A narrow light strip runs across the front of a mower's top panel, and this is its insert. It spreads the light of six small lamps and keeps water out of the slot.

Datum: ground under the rear axle's middle, nose toward −y, mm. In plan the slot's middle follows a smooth curve through (0, −331), (±35, −328) and (±63.5, −320), with rounded ends. It is 3.9 wide at z = 190 and narrows upward by 0.06 for each mm. The panel is 2.6 thick and steep there: on the centre line its face rises from z = 183 at y = −337 to z = 200 at y = −325. The lamps sit below and behind the strip, at x = ±10, ±30 and ±52.

The insert goes in from inside and is bonded. Sun, rain, twigs. 40,000 a year.

Twigs strike the strip, so I take translucent white polycarbonate, which is tough, and mould it, since it curves in plan and follows a sloping face. The grade must be UV-stabilised, as plain polycarbonate yellows and turns brittle in the sun.

The sides taper with the slot and leave 0.06 mm each for the adhesive. Because the slot narrows upward, the insert can't be pushed out through the front: it jams after 2 mm. The taper doesn't set its height, so a jig on the panel's face must hold it in place while the adhesive sets.

With the sides' fit alone, the rounded ends would leave only 0.04 mm each, and a moulding 130 mm long varies by more than that, so a long one wouldn't seat freely. The insert is therefore 0.2 mm shorter at each end, which leaves 0.24 mm there; the adhesive fills the gap.

Its outer face follows the panel and stands 0.2 mm proud, so dirt doesn't settle on a sunk strip. It is 3.1 mm thick measured through the panel, slightly more than the panel itself, so the full depth of the slot can be bonded.

On the outer face sit six shallow domes of 5 mm radius, one for each lamp. They stand 0.6 to 0.7 mm above that face and mark the lamps' places. The back is flat, so they don't gather more light into the strip; the white plastic spreads what falls on it.

The part in CadQuery (millimetres):

```python
"""Light lens, in the brief's datum. The surround is the top panel, the shell the mower's body round it, and the hood the part of the shell in front of the panel. Stations count from the nose (0) round the left side to the tail (20)."""

import math
import cadquery as cq

SEAM_GAP = 0.4
HEM_Z = 47
SHELL_ROWS = [
    ((0, -420), (0, -418, 65), (0, -412, 73), (0, -407, 122), (0, -404, 144), (0, -380, 163), (0, -337, 185)),
    ((46, -416), (46, -414, 65), (45, -408, 73), (43, -403, 122), (42, -400, 144), (40, -377, 163), (36, -334, 185)),
    ((88, -405), (87, -403, 65), (85, -397, 73), (82, -392, 123), (80, -389, 145), (73, -368, 165), (64, -327, 184)),
    ((127, -384), (126, -382, 65), (123, -377, 73), (119, -374, 126), (116, -372, 147), (104, -353, 165), (79, -316, 187)),
    ((158, -356), (156, -354, 65), (152, -350, 73), (148, -349, 129), (145, -347, 149), (129, -333, 165), (88, -301, 195)),
    ((181, -321), (179, -320, 65), (174, -318, 73), (170, -318, 131), (166, -316, 150), (147, -306, 168), (95, -279, 202)),
    ((195, -281), (193, -280, 66), (188, -279, 74), (183, -281, 128), (179, -280, 151), (157, -274, 172), (101, -252, 206)),
    ((201, -240), (199, -240, 67), (194, -240, 76), (187, -245, 120), (182, -245, 152), (159, -241, 177), (106, -223, 208)),
    ((203, -200), (200, -200, 69), (190, -203, 79), (185, -210, 118), (180, -212, 152), (155, -210, 181), (107, -195, 209)),
    ((203, -166), (198, -166, 80), (185, -173, 91), (177, -184, 125), (170, -185, 155), (147, -182, 186), (105, -170, 210)),
    ((203, -140), (193, -140, 112), (178, -151, 121), (165, -163, 143), (157, -163, 168), (136, -158, 193), (97, -147, 211)),
    ((203, -120), (188, -120, 152), (171, -133, 159), (152, -144, 166), (143, -142, 184), (123, -135, 200), (88, -127, 212)),
    ((203, -92), (184, -92, 188), (164, -104, 191), (142, -114, 188), (130, -113, 199), (110, -109, 207), (80, -103, 212)),
    ((203, -52), (181, -52, 210), (159, -61, 213), (136, -70, 205), (122, -70, 208), (103, -70, 211), (77, -70, 212)),
    ((202, -4), (180, -4, 216), (157, -10, 220), (133, -18, 212), (119, -22, 213), (100, -26, 213), (76, -30, 213)),
    ((198, 42), (177, 40, 208), (152, 32, 216), (128, 24, 212), (115, 18, 213), (97, 11, 214), (75, 4, 213)),
    ((188, 80), (170, 74, 189), (144, 63, 206), (119, 53, 209), (107, 46, 211), (90, 36, 213), (72, 26, 213)),
    ((167, 108), (156, 99, 169), (128, 85, 195), (102, 74, 206), (92, 66, 209), (78, 54, 212), (62, 41, 213)),
    ((131, 124), (126, 116, 157), (102, 98, 190), (78, 87, 206), (70, 77, 209), (58, 63, 212), (45, 48, 213)),
    ((72, 132), (72, 125, 152), (58, 104, 193), (44, 93, 207), (40, 81, 210), (33, 66, 213), (24, 51, 213)),
    ((0, 134), (0, 127, 151), (0, 106, 193), (0, 95, 207), (0, 82, 211), (0, 67, 213), (0, 52, 213)),
]
HOOD_DIP, HOOD_EDGE = 4, (2.0, 2.5)  # the hood lies sunk between two ridges
THROAT_Z = 196
SURROUND_ROWS = [
    ((0, -325, 200), (0, -277, 206), (0, -251)), ((35, -322, 200), (24, -276, 206), (18, -251)), ((60, -315, 200), (44, -272, 206), (33, -249)),
    ((74, -306, 201), (58, -265, 206), (44, -245)), ((83, -293, 202), (67, -256, 207), (51, -239)), ((90, -275, 205), (72, -245, 208), (55, -230)),
    ((96, -251, 208), (75, -229, 209), (57, -218)), ((101, -223, 210), (76, -209, 210), (58, -203)), ((102, -195, 211), (76, -188, 211), (58, -185)),
    ((100, -171, 212), (74, -168, 212), (57, -167)), ((92, -149, 213), (71, -148, 213), (56, -148)), ((84, -129, 214), (69, -129, 214), (56, -129)),
    ((76, -104, 214), (67, -104, 214), (55, -104)), ((73, -70, 214), (66, -70, 214), (55, -70)), ((72, -30, 215), (65, -30, 215), (55, -30)),
    ((71, 4, 215), (64, 3, 215), (54, 0)), ((68, 24, 215), (62, 21, 215), (53, 15)), ((60, 38, 215), (55, 32, 215), (47, 24)),
    ((44, 44, 215), (42, 38, 215), (36, 28)), ((24, 47, 215), (23, 40, 215), (20, 29)), ((0, 48, 215), (0, 41, 215), (0, 30)),
]
STATIONS = [k / 8 for k in range(20)] + [k / 4 for k in range(10, 32)] + [k / 2 for k in range(16, 36)] + [k / 6 for k in range(108, 121)]
LIGHT_END, LIGHT_WIDTH = 2.1, 3.8  # last station of the light strip, and its width in plan
LENS_END = LIGHT_END - 0.011  # makes the insert 0.2 mm shorter at each end, so that a long moulding still seats
LIGHT_STATIONS = (0.27, 0.85, 1.6)


def cache(function):
    """Keep a function's results, so that each is worked out once."""
    known = {}

    def kept(*args):
        if args not in known:
            known[args] = function(*args)
        return known[args]

    return kept


def twins(*shapes):
    return [*shapes, *[s.mirror("YZ") for s in shapes]]


def between(table, at):
    """The value at a place in a table of (place, value), eased from row to row."""
    (a, low), (b, high) = next((p, q) for p, q in zip(table, table[1:]) if at <= q[0] + 1e-9)
    share = (at - a) / (b - a)
    return low + (high - low) * share * share * (3 - 2 * share)


@cache
def guide(points):
    """A curve from the nose to the tail that crosses the middle plane squarely."""
    ends = [cq.Vector(points[1][0], 0, 0), cq.Vector(-points[-2][0], 0, 0)]
    return cq.Edge.makeSpline([cq.Vector(*p) for p in points], tangents=ends, parameters=list(range(len(points))), scale=False)


@cache
def guides(station):
    """Every column of the shell's and the surround's rows at a station."""
    rows = [((*a[0], HEM_Z), *a[1:], *b[:2], (*b[2], THROAT_Z)) for a, b in zip(SHELL_ROWS, SURROUND_ROWS)]
    return [guide(column).positionAt(station, mode="parameter") for column in zip(*rows)]


@cache
def surface(station, place):
    """A point of the skin: parabolas that touch the lines between the guide points."""
    points, k = guides(station)[1:7], min(int(place), 3)
    start = points[0] if k == 0 else (points[k] + points[k + 1]) * 0.5
    end = points[5] if k == 3 else (points[k + 1] + points[k + 2]) * 0.5
    t = place - k
    dip = between([(0, 1), (HOOD_EDGE[0], 1), (HOOD_EDGE[1], 0), (20, 0)], station) * between([(0, 0), (2.3, 0), (3.4, 1), (4, 0.4)], place)
    return start * (1 - t) ** 2 + points[k + 1] * (2 * t * (1 - t)) + end * t ** 2 - cq.Vector(0, 0, HOOD_DIP * dip)


def around(point, station):
    """The direction round the shell of a point that depends on the station."""
    if station in (0, 20):
        return cq.Vector(1 - station / 10, 0, 0)
    return (point(min(station + 0.25, 20)) - point(max(station - 0.25, 0))).normalized()


@cache
def frame(station, place):
    up = (surface(station, min(place + 0.05, 4)) - surface(station, max(place - 0.05, 0))).normalized()
    return up, around(lambda s: surface(s, place), station).cross(up).normalized()


def skin(station, place, depth=0.0, shift=0.0):
    """A point depth under the skin, and shift further toward the surround."""
    up, normal = frame(station, place)
    return surface(station, place) - normal * depth + up * shift


def under(station, columns, depth):
    """The point depth under the fold that the middle of three points makes."""
    before, fold, after = columns(station)
    way = around(lambda s: columns(s)[1], station)
    normals = [way.cross(step).normalized() for step in (fold - before, after - fold)]
    return fold - (normals[0] + normals[1]) * (depth / (1 + normals[0].dot(normals[1])))


def line(point):
    """An edge through point(station), round the left side."""
    points = [point(s) for s in STATIONS]
    ends = [cq.Vector((points[k].x - points[j].x) / (STATIONS[k] - STATIONS[j]), 0, 0) for j, k in ((0, 1), (-2, -1))]
    return cq.Edge.makeSpline(points, tangents=ends, parameters=STATIONS, scale=False)


def closed(*lines):
    """The solid inside a closed chain of lines, joined by straight faces, and its twin across the middle plane."""
    faces = [cq.Face.makeRuledSurface(a, b) for a, b in zip(lines, lines[1:] + lines[:1])]
    return cq.Solid.makeSolid(cq.Shell.makeShell(twins(*faces)))


def level(point, z, scale=1.0):
    """The line through point(station), laid flat at z and scaled about the middle of the shell."""
    return line(lambda s: cq.Vector(point(s).x * scale, (point(s).y + 120) * scale - 120, z))


def surround_fold(station, k, depth):
    """The point at a depth under the surround's edge (0), brow (1) or rim (2)."""
    if k == 0:
        return skin(station, 4, depth * 0.7, SEAM_GAP + depth * 0.5)
    return under(station, lambda s: [skin(s, 4, 0, SEAM_GAP), *guides(s)[7:]][k - 1:k + 2], depth)


def surround_line(k, depth):
    return line(lambda s: surround_fold(s, k, depth))


def surround_front(top, bottom):
    """The surround's wall between its edge and its brow."""
    return closed(surround_line(0, top), surround_line(1, top), surround_line(1, bottom), surround_line(0, bottom))


def surround_room(depth):
    folds = [surround_line(k, depth) for k in range(3)]
    return closed(level(lambda s: guides(s)[6], 150, 0.99), *folds, level(lambda s: guides(s)[9], 150))


def trimmed(room, shapes):
    return [solid for shape in shapes for solid in shape.intersect(room).Solids()]


def light_line(station):
    point = (skin(abs(station), 4) + guides(abs(station))[7]) * 0.5
    return cq.Vector(math.copysign(point.x, station), point.y, point.z)


def light_slot(inset, end=LIGHT_END):
    def section(z, half):
        rows = [[cq.Vector(p.x, p.y + shift, z) for p in (light_line(end * k / 4) for k in range(-4, 5))] for shift in (-half, half)]
        front, back = (cq.Edge.makeSpline(row) for row in rows)
        tips = [
            cq.Edge.makeThreePointArc(a, (a + b) * 0.5 + cq.Vector(side * half * 0.6, 0, 0), b)
            for a, b, side in ((rows[0][0], rows[1][0], -1), (rows[0][-1], rows[1][-1], 1))
        ]
        return cq.Wire.assembleEdges([front, tips[1], back, tips[0]])
    return cq.Solid.makeLoft([section(178, LIGHT_WIDTH / 2 + 0.4 - inset), section(205, LIGHT_WIDTH / 2 - 0.4 - inset)], True)


ball = cq.Solid.makeSphere(5, angleDegrees1=-90, angleDegrees2=90).rotate(cq.Vector(0, 0, 0), cq.Vector(0, 1, 0), 90)
beads = [ball.translate(light_line(s) + cq.Vector(0, 3.2, -2.9)) for s in LIGHT_STATIONS]
room = surround_room(1.3)
bumps = twins(*trimmed(light_slot(0.3), [bead.cut(room) for bead in beads]))

result = (
    cq.Workplane(obj=surround_front(-0.2, 2.9))
    .intersect(cq.Workplane(obj=light_slot(0.06, LENS_END)))
    .union(cq.Workplane(obj=cq.Compound.makeCompound(bumps)))
)
```
